Needed: 300,000 a year of one blade for kitchen scissors, washed wet and touching food. Datum is the pivot axis on the flat inner face; x points to the handle, y to the cutting side.

- The opposite blade has this outline, turned over about x. The edges must cross right to the tips, 87 mm ahead, with at least 55 mm of edge.
- A bush with a 9.04 mm neck is pressed in at the pivot.
- A plastic handle is moulded on, from 30 mm ahead of the pivot backwards. Its nose must not lift. Two 4 mm plugs key it at (39, 12.7) and (48, 14).
- The shank's back passes (16, 14.6), (32, 18.8) and (48, 25); its inner side is an arc of radius 29.5 about (40.5, -22.7). There the two blades must bite screw caps of 28 and 38 mm. The finger opening starts at x = 59.

The hand gives 200 N at x = 82, so 656 N on work 25 mm ahead.

An edge that is washed wet calls for hardenable stainless steel: 420 at 54 HRC, blanked from strip, hardened and ground to 2.3 mm.

The edge is an arc that still stands 0.6 mm past the axis at the tip, so the two tips overlap by 1.2 mm. A long bevel thins the blade, and a facet 30 degrees from square makes the edge. Both curve off the blade at 16 mm radius, where the wheel leaves.

Flat blades would part under load, so each is bowed to keep the edges pressed together where they cross. Free, the blade curves toward the other in one even arc from x = -6 to its point, which leans 0.7 mm beyond the inner face. The model shows it sprung flat, as when closed; the bow has to be set in the real blade.

The tang is about 9.4 mm wide at its narrowest, 25 mm behind the pivot: 200 × 57/33.9 = 336 MPa, low for this steel. It ends at x = 55, ahead of the finger opening.

Nine teeth stand about 0.8 mm out of the plastic. They span 21 degrees either side of the arc's middle; the caps touch at 11 and 17 degrees.

The spine steps in at the nose so that plastic can wrap it. A 4 mm hole there, countersunk on the inner face, lets the plastic form a rivet.

The model, in CadQuery:

```python
"""Plain blade."""

from math import cos, radians, sin, tan
import cadquery as cq

BLADE_T = 2.3
EDGE = [(-87, 0.6), (-50, 5.9), (-17, 9)]  # three points of the cutting edge's arc; the tips cross by 1.2
BEVEL_W, BEVEL_Z, BEVEL_END = 4.3, 0.7, -28.5  # width, height over the edge, start of the run-out
BEVEL_SLOPE = (BLADE_T - BEVEL_Z) / BEVEL_W
FACET_ANGLE, FACET_END = 60, -23  # the edge itself, 30 degrees from square
RUN_OUT_R, RUN_OUT_ANGLE = 16, 50
PIVOT_D = 9
ANCHOR_D, ANCHORS = 4, [(39, 12.7), (48, 14)]  # the plastic keys through the tang
NOSE_ANCHOR, NOSE_SINK_D = (-14, -0.5), 6  # and forms a rivet that holds the nose down
GRIP_CENTRE, GRIP_R = (40.5, -22.7), 29.5
TEETH, TOOTH_ANGLE, TOOTH_TIP_R, TOOTH_ROOT_R = 9, 5.2, 28.6, 29.6


def on_gripper(radius, angle):
    """A point of the gripper's arc, at an angle from its middle toward the loop."""
    return GRIP_CENTRE[0] + radius * sin(radians(angle)), GRIP_CENTRE[1] + radius * cos(radians(angle))


TOOTH_ROW = [(*on_gripper(TOOTH_ROOT_R, k * TOOTH_ANGLE / 2), 1.3) if k % 2 else (*on_gripper(TOOTH_TIP_R, k * TOOTH_ANGLE / 2), 0.4)
             for k in range(1 - TEETH, TEETH)]
BLANK = [
    (-89.3, 0.8, 0.9),  # point, rounded for the punch and so that the tips always cross
    (-79.5, -3.5, 25), (-52, -8.1, 300), (-29, -10.3, 1.3), (-26, -8.8, 1.3),  # spine
    (9, -9.8, 8), (16.5, 2, 5),  # ride
    (*on_gripper(GRIP_R + 1.5, -28), 1.3), *TOOTH_ROW, (*on_gripper(GRIP_R + 1.5, 28), 1.3),
    (55, 25.5, 1.5), (28, 14.5, 80), (0, 9.3, 60),  # tang
    (-24, 9.2, 100), (-55, 6.4, 600),  # edge, with about 0.6 of stock to grind
]


def rounded_outline(corners):
    """A closed outline through corners (x, y, radius), each rounded by its own radius."""
    outline = cq.Workplane("XY")
    for i, (x, y, radius) in enumerate(corners):
        corner = cq.Vector(x, y)
        back = (cq.Vector(*corners[i - 1][:2]) - corner).normalized()
        ahead = (cq.Vector(*corners[(i + 1) % len(corners)][:2]) - corner).normalized()
        half_sin, half_cos = (ahead - back).Length / 2, (ahead + back).Length / 2
        setback = radius * half_cos / half_sin
        start, end = corner + back * setback, corner + ahead * setback
        middle = corner + (back + ahead).normalized() * (radius / half_sin - radius)
        outline = outline.lineTo(start.x, start.y) if i else outline.moveTo(start.x, start.y)
        outline = outline.threePointArc((middle.x, middle.y), (end.x, end.y))
    return outline.close()


def grinding_cut(end, z, slope):
    """What the wheel takes: along the edge from beyond the point to x = end, then curving off the blade."""
    arc = cq.Edge.makeThreePointArc(*(cq.Vector(*point) for point in EDGE))
    leave = (end - EDGE[0][0]) / (EDGE[2][0] - EDGE[0][0])
    start, middle, last = (arc.positionAt(t) for t in (-0.05, 0.5, leave))
    way = arc.tangentAt(leave)
    forward = RUN_OUT_R * sin(radians(RUN_OUT_ANGLE))
    aside = RUN_OUT_R * (1 - cos(radians(RUN_OUT_ANGLE)))
    path = (
        cq.Workplane("XY")
        .moveTo(start.x, start.y)
        .threePointArc((middle.x, middle.y), (last.x, last.y))
        .tangentArcPoint((way.x * forward - way.y * aside, way.y * forward + way.x * aside), relative=True)
        .wire()
        .val()
    )

    # the upright plane across the path, its x toward the blade's spine
    way = arc.tangentAt(-0.05)
    across = cq.Plane(origin=start, xDir=way.cross(cq.Vector(0, 0, 1)), normal=way * -1)
    top = BLADE_T + 0.2
    return (
        cq.Workplane(across)
        .polyline([(-1, z - slope), ((top - z) / slope, top), (-1, top)])
        .close()
        .sweep(path, transition="transformed")
    )


def make_plain_blade():
    """As it sits when closed, its bow sprung back by the other blade; drawn flat"""
    blade = (
        rounded_outline(BLANK)
        .moveTo(0, 0)
        .circle(PIVOT_D / 2)
        .pushPoints(ANCHORS)
        .circle(ANCHOR_D / 2)
        .extrude(BLADE_T)
    )
    blade = (
        blade.faces("<Z")
        .workplane(origin=(*NOSE_ANCHOR, 0))
        .cskHole(ANCHOR_D, NOSE_SINK_D, 90)
    )
    for end, z, slope in ((BEVEL_END, BEVEL_Z, BEVEL_SLOPE), (FACET_END, 0, tan(radians(FACET_ANGLE)))):
        blade = blade.cut(grinding_cut(end, z, slope))
    return blade


result = make_plain_blade()
```
